- Front cover of a tailgate latch; keeps mud off the claw and carries no latch load.
- Datum: x from the centreline, y up from the lower edge, z forward from the mounting plate.
- It sits on a plastic housing, at z = 9.8 left of x = -14 and at z = 15.3 elsewhere. Left of that line a moving hook passes between the two levels.
- Under it lies a steel plate, z = 15.3 to 17.8, y = 2.3 to 43.4, 36.4 mm wide at the top and 1 mm less at the bottom. Rivet heads reach z = 19.4; one at (-10, 20), 5.8 mm wide, reaches 20.7.
- A 6 mm pin enters from above along x = 0. The plate's slot guides it: root at y = 18.1, 6.4 mm wide at y = 21.3, flaring 9° a side. The pin must not hit the cover.
- One pan head screw, 2.9 mm, at (-6, 5).
- Nothing beyond z = 27.
- 30,000 a year, -40 to +80 °C.

With no load to carry, this is a plain PA6 moulding with 1.5 mm walls. It is drafted and leaves the mould along z.

The face lies at z = 21, so its inside clears the lower rivet heads by 0.1 mm. The taller head stands in a 6.8 mm hole and ends 0.3 mm below the face, but 0.1 mm above the floor of the recess that the hole lies in. The skirt fits round the steel plate with 0.1 to 0.2 mm a side, which places the cover. On the left it runs down to z = 9.8 and closes the gap where the hook passes; elsewhere it ends at 15.3. The top is open for the pin.

The slot's flanks stand 0.7 mm back from the steel ones and its root 0.5 mm, so the pin touches steel first.

Under the screw a pad reaches down to the steel plate, so tightening doesn't bow the face. The screw's head sits in a seat 0.5 mm deep and ends at z = 22.9. A recess of 23.2 x 11.6 mm, 0.4 mm deep, lies round the slot's root.

The part in OpenSCAD (millimetres):

```openscad
// Cover.

$fn = 96;
eps = 0.01;

DECK = 9.8;
WALL_TOP = 15.3;
FACE = 21;
FRONT_T = 2.5;
CLAW_AT = [-10, 20];
SCREW_AT = [-6, 5];
DRAFT = 1;
LEAN = 0.5;  // each side of the body is so much narrower at the closed end
STEP_X = -14;
BOSS_D = 6;
COVER_W = 40;
COVER_LOW = 0.1;
COVER_TOP = 44.8;
COVER_T = 1.5;
COVER_R = 2.5;
COVER_EDGE_R = 0.8;
// the front plate's slot, which steers, centres and stops the striker
SLOT_ROOT = 18.1;
SLOT_R = 3.2;
SLOT_SLOPE = 9;
// cover and housing stand back from its flanks
SLOT_RELIEF = 0.6;
COVER_ROOT = 17.7;
COVER_ROOT_R = 2.6;
COVER_MOUTH_R = 4;
RECESS = [23.2, 11.6, 1.5];
RECESS_AT = [-1.7, 17.8];
RECESS_DEPTH = 0.4;
SEAT_D = 6.8;
SEAT_Z = FACE - 0.5;
SCREW_HOLE = 3.4;
STUD_HOLE = 6.8;

function xy(corner) = [corner[0], corner[1]];
function unit(v) = v / norm(v);

// Points of the outline through corners (x, y, radius), counterclockwise, moved inwards by inset.
function outline(corners, inset = 0) =
    let (n = len(corners))
    [
        for (i = [0 : n - 1])
            let (
                p = xy(corners[i]),
                before = unit(p - xy(corners[(i + n - 1) % n])),
                after = unit(xy(corners[(i + 1) % n]) - p),
                turn = atan2(cross(before, after), before * after),
                start = atan2(-before[0], before[1]),
                r = sign(turn) * corners[i][2],  // negative in an inner corner
                normals = [before[1] + after[1], -before[0] - after[0]],
                centre = p - r * normals / (1 + before * after),
                steps = ceil(abs(turn) * $fn / 360)
            )
            for (k = [0 : steps])
                let (a = start + turn * k / steps)
                centre + (r - inset) * [cos(a), sin(a)]
    ];

// Corners (x, y, radius) on the right, and back along their mirror image.
function both_sides(corners) = concat(
    corners,
    [for (i = [len(corners) - 1 : -1 : 0]) [-corners[i][0], corners[i][1], corners[i][2]]]
);

// A point on the right flank of the striker's slot.
function slot_edge(y, relief = 0) =
    [(SLOT_R + relief) / cos(SLOT_SLOPE) + (y - SLOT_ROOT - SLOT_R) * tan(SLOT_SLOPE), y];

// A block with drafted walls and a rounded top edge; it can start a little under its base.
module drafted_block(corners, height, taper, fillet, under = 0) {
    steps = ceil($fn / 4);
    middle = (height - fillet) * tan(taper) + fillet / cos(taper);
    levels = concat(  // (inset, z)
        [[-under * tan(taper), -under]],
        [
            for (k = [0 : steps])
                let (a = taper + (90 - taper) * k / steps)
                [middle - fillet * cos(a), height - fillet + fillet * sin(a)]
        ]
    );
    n = len(outline(corners));
    top = (len(levels) - 1) * n;

    polyhedron(
        points = [for (level = levels) for (p = outline(corners, level[0])) [p[0], p[1], level[1]]],
        faces = concat(
            [[for (j = [0 : n - 1]) j]],
            [[for (j = [n - 1 : -1 : 0]) top + j]],
            [
                for (i = [0 : len(levels) - 2], j = [0 : n - 1])
                    let (a = i * n + j, b = i * n + (j + 1) % n)
                    each [[a, a + n, b + n], [a, b + n, b]]
            ]
        ),
        convexity = 6
    );
}

// The cover's outside, or with an inset the room in it; both run on past its open top.
module cover_form(inset) {
    side = COVER_W / 2 - inset;
    r = COVER_R + 0.4 - inset;
    translate([0, 0, DECK])
        drafted_block(
            both_sides([[side - LEAN, COVER_LOW + inset, r], [side + LEAN, 2 * COVER_TOP, r]]),
            FACE - DECK - inset, DRAFT, COVER_R - inset, under = eps
        );
}

// What the housing's high walls take from the skirt.
module cover_step() {
    height = WALL_TOP - DECK;
    translate([0, 0, DECK])
        rotate([90, 0, 0])
            linear_extrude(4 * COVER_W, center = true)
                polygon([
                    [STEP_X - eps * tan(DRAFT), -eps],
                    [STEP_X + 2 * COVER_W, -eps],
                    [STEP_X + 2 * COVER_W, height],
                    [STEP_X + height * tan(DRAFT), height]
                ]);
}

side = COVER_W / 2 + 0.3;
slot = both_sides([
    concat(slot_edge(COVER_TOP, SLOT_RELIEF), [COVER_MOUTH_R]),
    concat(slot_edge(COVER_ROOT, SLOT_RELIEF), [COVER_ROOT_R])
]);

module shell() {
    difference() {
        intersection() {
            translate([0, 0, DECK])
                drafted_block(
                    concat(
                        [[side, -5, 1], [side, COVER_TOP, 2]],
                        slot,
                        [[-side, COVER_TOP, 2], [-side, -5, 1]]
                    ),
                    FACE - DECK, DRAFT / 2, COVER_EDGE_R
                );
            cover_form(0);
        }
        cover_form(COVER_T);
        cover_step();
    }
}

// a pad under the screw bears on the front plate
pad_length = SCREW_AT[1] - COVER_LOW - COVER_T + 0.2;

module pad() {
    translate([SCREW_AT[0], SCREW_AT[1], WALL_TOP + FRONT_T])
        linear_extrude(FACE - COVER_T - WALL_TOP - FRONT_T + 0.1)
            hull() {
                circle(d = BOSS_D);
                translate([-BOSS_D / 2, -pad_length])
                    square([BOSS_D, pad_length]);
            }
}

module recess() {
    translate([RECESS_AT[0], RECESS_AT[1], FACE - RECESS_DEPTH])
        linear_extrude(RECESS_DEPTH + eps)
            offset(r = RECESS[2])
                offset(delta = -RECESS[2])
                    square([RECESS[0], RECESS[1]], center = true);
}

module cover() {
    difference() {
        union() {
            shell();
            pad();
        }
        recess();
        translate([CLAW_AT[0], CLAW_AT[1], DECK])
            cylinder(d = STUD_HOLE, h = FACE - DECK + eps);
        translate([SCREW_AT[0], SCREW_AT[1], DECK])
            cylinder(d = SCREW_HOLE, h = FACE - DECK + eps);
        translate([SCREW_AT[0], SCREW_AT[1], SEAT_Z])
            cylinder(d = SEAT_D, h = FACE - SEAT_Z + eps);
    }
}

cover();
```
